The right end of a syringe pump's folded stainless case needs a closing plate, 400 a year, which also holds the case's flat base; the pump weighs up to 4.5 kg and gets splashed, and the joint should show no screws. Measured from the front lower corner at the outer end, the case's outer skin rises 17.5 mm, slopes back at 34 degrees to a flat top 83.5 mm up, and ends at a back wall 187 mm from the front; its wall is 1.52 mm thick with inner bend radii of 1.52 mm. The base lies against the underside and is fixed by M3 screws from below, 9 mm in from the end and 25, 95 and 165 mm from the front.

No visible screws and a splash-proof corner suggest welding, so I take the same 304 sheet as the case, 1.52 mm thick. The plate sits inside the folded skin, flush with its end. Its outline follows the inner face with a gap of 0.1 mm, close enough to weld without much filler, and its upper corners have a radius of 1.42 mm to match the bends.

The base needs something to screw into, so the lower edge is bent inward as a flange, 14 mm wide and 184 mm long. An M3 thread cut in 1.52 mm sheet would have only three turns. The three holes are therefore 4.2 mm, for pressed-in nuts, and their centres are 5 mm from the flange's free edge.

It is laser cut and bent once, and the weld is dressed from outside.

The part in FreeCAD (millimetres):

```python
"""Right side."""

from math import radians, sqrt, tan
import FreeCAD as App
import Part
from FreeCAD import Vector

SHEET = 1.52
BEND_R = 1.52
BEND_OUT = BEND_R + SHEET
CLINCH_HOLE = 4.2
CASE_D = 187
CASE_H = 83.5
LIP_H = 17.5
SLOPE = 34
SLOPE_RUN = (CASE_H - LIP_H) / tan(radians(SLOPE))
WELD_GAP, FLANGE_W, FLANGE_HOLE_X, FLANGE_HOLES_Y = 0.1, 14, 9, (25, 95, 165)  # the sides' flanges carry the base


def case_profile(inset, bottom):
    """The case seen from its side, inset from the outer skin."""
    points = [
        Vector(0, inset, bottom),
        Vector(0, CASE_D - inset, bottom),
        Vector(0, CASE_D - inset, CASE_H - inset),
        Vector(0, SLOPE_RUN + inset * tan(radians(SLOPE / 2)), CASE_H - inset),
        Vector(0, inset, LIP_H - inset * tan(radians(45 - SLOPE / 2))),
    ]
    return Part.Face(Part.makePolygon(points + points[:1]))


def bend_arc(start, end, radius):
    middle = Vector(-BEND_OUT + radius / sqrt(2), start.y, BEND_OUT - radius / sqrt(2))
    return Part.Arc(start, middle, end).toShape()


def make_right_side():
    inset = SHEET + WELD_GAP
    web = case_profile(inset, BEND_OUT).extrude(Vector(-SHEET, 0, 0))
    corners = [
        e for e in web.Edges
        if e.BoundBox.XLength > SHEET / 2 and e.BoundBox.ZMin > LIP_H / 2
    ]
    web = web.makeFillet(BEND_OUT - inset, corners)

    # Flange and its bend, up to the flat of the side
    p1 = Vector(-FLANGE_W, inset, 0)
    p2 = Vector(-BEND_OUT, inset, 0)
    p3 = Vector(0, inset, BEND_OUT)
    p4 = Vector(-SHEET, inset, BEND_OUT)
    p5 = Vector(-BEND_OUT, inset, SHEET)
    p6 = Vector(-FLANGE_W, inset, SHEET)
    outline = Part.Wire([
        Part.makeLine(p1, p2),
        bend_arc(p2, p3, BEND_OUT),
        Part.makeLine(p3, p4),
        bend_arc(p4, p5, BEND_R),
        Part.makeLine(p5, p6),
        Part.makeLine(p6, p1),
    ])
    flange = Part.Face(outline).extrude(Vector(0, CASE_D - 2 * inset, 0))

    holes = [
        Part.makeCylinder(CLINCH_HOLE / 2, SHEET, Vector(-FLANGE_HOLE_X, y, 0))
        for y in FLANGE_HOLES_Y
    ]
    return web.fuse(flange).cut(holes).removeSplitter()


result = make_right_side()
Part.show(result)
```
